- Lets one screw clamp a crank disc onto the hexagonal end of a shaft.
- Datum: the floor of a round recess in the disc's front, 27 mm wide and 5 mm deep.
- The floor has a hexagonal hole, 17 mm across flats and 19.6 mm across corners. The shaft's end stands in it, 0.3 mm below the floor.
- Screw: M8 with a 90° countersunk head, 17.9 mm wide and 5 mm deep, into the shaft's end.
- A spring's coils sweep past 7 mm above the floor; nothing may touch them.
- Load: the spring pushes the crank with 2,660 N, 39.5 mm in front of the hexagon's middle. If the disc's fit held none of this tilt, the screw would pull with 8 kN.
- Sheltered outdoor air, -40 to +40 °C.
- 800 a year.

Without a washer, the screw's head would catch less than 0.5 mm of the disc at each flat of the hexagon, and nothing at its corners. So the washer has to bridge the hole.

At 26 mm across it fits the recess with 0.5 mm all round. Outside the hexagon it bears on about 240 mm²: 8,000 N / 240 = 33 MPa.

The thickness follows from the screw. Its head is 5 mm deep, and so is the washer. In a 4 mm washer a head sunk flush would stick out 1 mm below and strike the shaft, which is only 0.3 mm away, before it clamped the disc. At 5 mm the washer also lies flush in the recess, 2 mm clear of the passing spring. The 90° countersink hides the head.

Loaded in the middle and supported only at its rim, the washer bends, so I choose C45 rather than mild steel. It is turned, countersunk and drilled from bar in one chucking, then faced and zinc-plated.

CAD program (CadQuery, mm):

```python
"""Disc washer. Thick enough to bridge the hexagon; it lies flush in the disc, under the passing spring."""

import cadquery as cq

DISC_WASHER = (9, 26, 5)
DISC_BOLT = 8
SUNK_HEAD = 2.24


bore, outside, thickness = DISC_WASHER
washer = (
    cq.Workplane("XY")
    .circle(outside / 2)
    .extrude(thickness)
    .edges("%CIRCLE")
    .chamfer(0.5)
    .faces(">Z")
    .workplane(centerOption="CenterOfMass")
    .cskHole(bore, SUNK_HEAD * DISC_BOLT, 90)
)

result = washer
```
